- Arm that turns a servo's shaft motion into the pull of a link. Datum: the shaft's free end, z = 0, on its axis, z outward.
- Shaft: 25-tooth spline, Ø5.9 over the teeth, Ø5.4 at the roots of its 90° grooves, from z 0 to −3.8.
- Held by an M3 × 6 screw into the shaft, over a Ø7 washer 0.5 mm thick.
- Links on 2 mm pins at 12, 16 and 20 mm from the axis.
- Stall torque 3.14 N m, or 157 N at the outermost link, in either direction. No play on the spline.
- The servo's housing lies at z −4.2 and below.
- Users fit and remove it by hand, outdoors, −10 to 50 °C.
- 20,000 a year.

A moulded arm in PA6-GF30 is light and can form the fine spline socket directly.

The socket is 3.5 mm deep, which leaves 0.7 mm above the housing. It is 0.015 mm smaller than the spline all round, so it pushes on without play. At stall the tooth flanks see about 60 MPa. A cone at the mouth helps to start the teeth.

A 1.5 mm web closes the socket under the washer, so the M3 screw still has 4 mm in the shaft.

The arm is 3.3 mm thick and tapers from a 9.4 mm hub to a 2.6 mm tip radius. Bending is worst beside the hub: 157 N × 15.3 mm on a section 8.5 mm wide gives about 60 MPa. The taper follows the falling moment and still leaves material round the 2 mm link holes.

The model, in CadQuery:

```python
"""Horn. The single-arm horn that comes with the servo. Here z = 0 is the arm's outer face, 1.5 mm beyond the shaft's free end; z points outward"""

from math import acos, cos, pi, radians, sin, tan
import cadquery as cq

SPLINE_TEETH = 25
SPLINE_D = 5.9
SPLINE_ROOT_D = 5.4
GROOVE_ANGLE, GROOVE_ROOT_W = 90, 0.1  # the shaft's V grooves; the moulded socket follows them
HORN_HUB_D, HORN_SOCKET_L, HORN_WEB = 9.4, 3.5, 1.5
HORN_TIGHT = 0.015  # all round the spline, a push fit
HORN_T, HORN_TIP_R, HORN_HOLE_D, HORN_HOLES = 3.3, 2.6, 2.0, (12, 16, 20)
HORN_SCREW_HOLE_D = 3.2


def polar(r, degrees, x=0.0):
    return x + r * cos(radians(degrees)), r * sin(radians(degrees))


def splined(length, tight=0):
    """The spline, up from z = 0, with a tooth on +x; tight makes it smaller all round."""
    slope, depth = radians(GROOVE_ANGLE / 2), (SPLINE_D - SPLINE_ROOT_D) / 2 + 0.02
    root = GROOVE_ROOT_W / 2 + tight * (1 - sin(slope)) / cos(slope)
    groove = (
        cq.Workplane("XY")
        .polyline([(0, -root), (depth, -root - depth * tan(slope)), (depth, root + depth * tan(slope)), (0, root)])
        .close()
        .extrude(length)
        .val()
    )
    grooves = (
        cq.Workplane("XY")
        .polarArray(SPLINE_ROOT_D / 2 - tight, 0, 360, SPLINE_TEETH)
        .eachpoint(lambda loc: groove.moved(loc))
    )
    return (
        cq.Workplane("XY")
        .circle(SPLINE_D / 2 - tight)
        .extrude(length)
        .cut(grooves)
        .rotate((0, 0, 0), (0, 0, 1), 180 / SPLINE_TEETH)
    )


def teardrop(r_from, r_to, span):
    """Two circles, span apart along x, and their tangents."""
    slope = acos((r_from - r_to) / span) * 180 / pi
    return (
        cq.Workplane("XY")
        .moveTo(*polar(r_from, slope))
        .threePointArc((-r_from, 0), polar(r_from, -slope))
        .lineTo(*polar(r_to, -slope, span))
        .threePointArc((span + r_to, 0), polar(r_to, slope, span))
        .close()
    )


hub = (
    cq.Workplane("XY", origin=(0, 0, -HORN_T))
    .circle(HORN_HUB_D / 2 - 0.2)
    .extrude(HORN_T - HORN_WEB - HORN_SOCKET_L, taper=2)
)
lead_in = cq.Solid.makeCone(
    SPLINE_D / 2 + 0.2, SPLINE_D / 2 - 0.4, 0.6, cq.Vector(0, 0, -HORN_WEB - HORN_SOCKET_L), cq.Vector(0, 0, 1)
)

horn = (
    teardrop(HORN_HUB_D / 2, HORN_TIP_R, HORN_HOLES[-1])
    .extrude(-HORN_T)
    .faces(">Z")
    .edges()
    .fillet(0.5)
    .union(hub)
    .cut(splined(HORN_SOCKET_L, HORN_TIGHT).translate((0, 0, -HORN_WEB - HORN_SOCKET_L)))
    .cut(cq.Workplane(obj=lead_in))
    .pushPoints([(0, 0)])
    .hole(HORN_SCREW_HOLE_D)
    .pushPoints([(x, 0) for x in HORN_HOLES])
    .hole(HORN_HOLE_D)
)

result = horn
```
